Behind a servo motor's rear shield, a cover seals the speed and position sensors to IP65 and stands in the blower's air stream. With z = 0 at the joint, rearwards positive, and the shaft as axis, the shield offers a 139.95 mm boss, 8 mm high, with an O-ring, and four M5 threads on a 163 mm circle at 45°. Inside, a sensor mount reaches 64.5 mm radius at z = 81 to 84 and a 58 mm encoder ends at z = 120. Outside, the fan's guard begins at z = 135 and a hood leaves 98 mm on each side of the axis. Two signal sockets sit facing up at y = 95, x = ±17, z = 28, in 20 mm holes with M2.5 screws 19.8 mm apart; an air plate there needs M4 threads at x = ±16 and 3 mm dowels at x = ±27, both at z = 7. It must come off for service; 300 a year.

I sand cast this cup in A356, mouth down over a core, with 1.5° of draft. The joint is then turned and the pad and ears are milled.

- The wall is 5 mm. Inside, it clears the sensor mount's arms by about 1.5 mm and the encoder's end by 3 mm.
- The end slopes at 45°, to lead the fan's air round the cup towards the motor.
- The joint's bore is 140 mm and 9 mm deep, with a 20° lead-in for the O-ring.
- A pad on top carries both sockets. Its roof is 12 mm thick over a cored room for the cables. The M2.5 holes end 8.3 mm deep, so they stay blind and cannot leak.
- Four ears take the screws. Two more, at the sides, are tapped M5, so that two of the same screws jack the cover off its O-ring.

CAD program (CadQuery, mm):

```python
"""Feedback cover."""

from math import asin, cos, degrees, radians, sin, tan
import cadquery as cq

PITCH = {2.5: 0.45, 3: 0.5, 4: 0.7, 5: 0.8, 6: 1, 8: 1.25, 10: 1.5, 12: 1.75}
TAP_DRILL = {2.5: 2.05, 3: 2.5, 4: 3.3, 5: 4.2, 6: 5, 8: 6.8, 10: 8.5, 12: 10.2}
CLEAR = {2.5: 2.9, 3: 3.4, 4: 4.5, 5: 5.5, 8: 9, 12: 14}
COUNTERBORE = {4: 8, 5: 10, 8: 15}
DRILL_POINT = 140
DOWEL_D = 3
DOWEL_HOLE = 5.5
DRAFT, CAST_R = 1.5, 3  # sand castings
FLANGE_T = 16
HOUSING_L = 418
HOUSING_AT = FLANGE_T
REAR_AT = HOUSING_AT + HOUSING_L
REAR_T = 22
BOSS_D = 140
BOSS_H = 8
COVER_AT = REAR_AT + REAR_T
COVER_D, COVER_WALL, COVER_L, COVER_SHOULDER = 146, 5, 128, 92
COVER_FLANGE_D, COVER_FLANGE_T, COVER_EAR_R, COVER_SPOT = 149, 10, 8, 1.5
COVER_M = 5
COVER_PCD = 163
PAD_W, PAD_L, PAD_Y = 68, 46, 95  # the plugs' nuts stand clear above the shroud
PAD_ROOM, PAD_ROOF = (56, 25), 12
SIGNAL_X = 17
SIGNAL_AT = COVER_AT + 28
SIGNAL_HOLE = 20
SIGNAL_M = 2.5
SIGNAL_PITCH = 19.8
SIGNAL_THREAD = 7
CLOSING_M, CLOSING_THREAD, CLOSING_SCREW_AT, CLOSING_SCREW_X, CLOSING_DOWEL_X = 4, 9, COVER_AT + 7, 16, 27


def polar(radius, angle):
    return radius * cos(radians(angle)), radius * sin(radians(angle))


def circle_of(pcd, count, start=0):
    return [polar(pcd / 2, start + 360 * k / count) for k in range(count)]


def corners(across):
    return [(sx * across / 2, sy * across / 2) for sx, sy in ((1, 1), (-1, 1), (-1, -1), (1, -1))]


def top(y):
    """A face that looks up, on a piece that lies along Z: its own x is X, its own y is -Z."""
    return cq.Workplane(cq.Plane(origin=(0, y, 0), xDir=(1, 0, 0), normal=(0, 1, 0)))


def outline(points):
    """A closed outline; a point's third number rounds that corner."""
    sketch = cq.Sketch().face(cq.Wire.makePolygon([cq.Vector(*p[:2]) for p in points], close=True))
    for x, y, radius in (p for p in points if len(p) == 3):
        sketch = sketch.reset().vertices(cq.selectors.NearestToPointSelector((x, y, 0))).fillet(radius)
    return sketch.reset()


def turned(points):
    """A round piece about Z, from half its section, as (radius, z)."""
    return cq.Workplane("XZ").placeSketch(outline(points)).revolve(360, (0, 0, 0), (0, 1, 0))


def core_depth(m, thread):
    return thread + 2 * PITCH[m]


def tapped(m, thread):
    """A blind tapped hole, from z = 0 down, with the tap drill's run-on and point."""
    core, deep = TAP_DRILL[m] / 2, core_depth(m, thread)
    return turned([(0, 0), (m / 2, 0), (m / 2, -thread), (core, -thread), (core, -deep), (0, -deep - core / tan(radians(DRILL_POINT / 2)))]).val()


def cover_flange():
    """Four ears for its screws, and two tapped ones, in which two of these screws jack it off its O-ring."""
    rim, tip = COVER_FLANGE_D / 2, COVER_PCD / 2
    # the fillets' centres, beside each ear
    side = COVER_EAR_R + CAST_R
    spread = degrees(asin(side / (rim + CAST_R)))
    root = (rim + CAST_R) * cos(radians(spread))
    dx, dy = polar(CAST_R, 135 - spread / 2)

    ears = (0, 45, 135, 180, 225, 315)
    flange = cq.Workplane("XY").moveTo(*polar(rim, -spread))
    for angle, following in zip(ears, (*ears[1:], 360)):
        c, s = polar(1, angle)

        def at(x, y):
            return x * c - y * s, x * s + y * c

        flange = (
            flange.threePointArc(at(root + dx, dy - side), at(root, -COVER_EAR_R))
            .lineTo(*at(tip, -COVER_EAR_R))
            .threePointArc(at(tip + COVER_EAR_R, 0), at(tip, COVER_EAR_R))
            .lineTo(*at(root, COVER_EAR_R))
            .threePointArc(at(root + dx, side - dy), polar(rim, angle + spread))
            .threePointArc(polar(rim, (angle + following) / 2), polar(rim, following - spread))
        )
    return flange.close()


def cover_outside():
    """A cup whose end slopes at 45 degrees, to lead the blower's air round it; a pad on top takes the signal sockets."""
    rim, slope = COVER_D / 2, COVER_L - COVER_SHOULDER
    flange = cover_flange().extrude(COVER_FLANGE_T, taper=DRAFT)
    cup = turned([(0, 1), (rim + 1, 1), (rim + 1, COVER_FLANGE_T), (rim, COVER_FLANGE_T + 5), (COVER_NECK, COVER_SHOULDER, 10), (COVER_NECK - slope, COVER_L, 10), (0, COVER_L)])
    pad = (
        cq.Workplane("XY", origin=(0, PAD_Y + 3 - 45 / 2, 0))
        .placeSketch(cq.Sketch().rect(PAD_W, 45).vertices().fillet(CAST_R).reset())
        .extrude(PAD_L, taper=DRAFT)
    )
    return flange.union(cup).union(pad)


COVER_NECK = COVER_D / 2 - (COVER_SHOULDER - COVER_FLANGE_T) * tan(radians(DRAFT))
COVER_KNEE, COVER_FLOOR = COVER_SHOULDER - COVER_WALL * tan(radians(22.5)), COVER_L - COVER_WALL
COVER_ROOM = [(COVER_D / 2 - COVER_WALL + 0.3, -3), (COVER_NECK - COVER_WALL, COVER_KNEE, 6), (COVER_NECK - COVER_WALL - (COVER_FLOOR - COVER_KNEE), COVER_FLOOR, 6), (0, COVER_FLOOR)]
COVER_BORE = [(BOSS_D / 2 + 0.55, 0), (BOSS_D / 2, 1.5), (BOSS_D / 2, BOSS_H + 1)]


def pad_room():
    """The cored hollow under the signal sockets."""
    return (
        top(PAD_Y - PAD_ROOF)
        .center(0, COVER_AT - SIGNAL_AT)
        .rect(*PAD_ROOM)
        .extrude(-PAD_Y / 2)
        .edges()
        .fillet(CAST_R)
    )


def tapped_holes(points, m, thread):
    """Tapped holes in the pad."""
    hole = tapped(m, thread)
    return top(PAD_Y).pushPoints(points).eachpoint(lambda loc: hole.moved(loc), True)


CLOSING_SCREWS, CLOSING_DOWELS = ([(side * x, COVER_AT - CLOSING_SCREW_AT) for side in (1, -1)] for x in (CLOSING_SCREW_X, CLOSING_DOWEL_X))  # on the pad
SIGNALS = [(side * SIGNAL_X, COVER_AT - SIGNAL_AT) for side in (1, -1)]
SIGNAL_SCREWS = [(x + dx, y + dy) for x, y in SIGNALS for dx, dy in corners(SIGNAL_PITCH)]

cover = (
    cover_outside()
    .cut(turned([(0, COVER_ROOM[0][1]), *COVER_ROOM]))
    .cut(pad_room())
    .cut(turned([(0, 0), *COVER_BORE, (0, BOSS_H + 1)]))
)
cover = (
    cover.copyWorkplane(cq.Workplane("XY", origin=(0, 0, COVER_FLANGE_T)))
    .pushPoints(circle_of(COVER_PCD, 4, 45))
    .cboreHole(CLEAR[COVER_M], COUNTERBORE[COVER_M], COVER_SPOT)
    .pushPoints(circle_of(COVER_PCD, 2))
    .hole(COVER_M)
)
cover = cover.cut(top(PAD_Y).box(PAD_W + 2, 3 * PAD_L, 10, centered=(True, True, False)))
cover = (
    cover.copyWorkplane(top(PAD_Y))
    .pushPoints(SIGNALS)
    .hole(SIGNAL_HOLE, PAD_ROOF + 1)
    .cut(tapped_holes(SIGNAL_SCREWS, SIGNAL_M, SIGNAL_THREAD))
    .cut(tapped_holes(CLOSING_SCREWS, CLOSING_M, CLOSING_THREAD))
    .pushPoints(CLOSING_DOWELS)
    .hole(DOWEL_D, DOWEL_HOLE)  # blind reamed holes, into which the dowels are pressed
)

result = cover
```
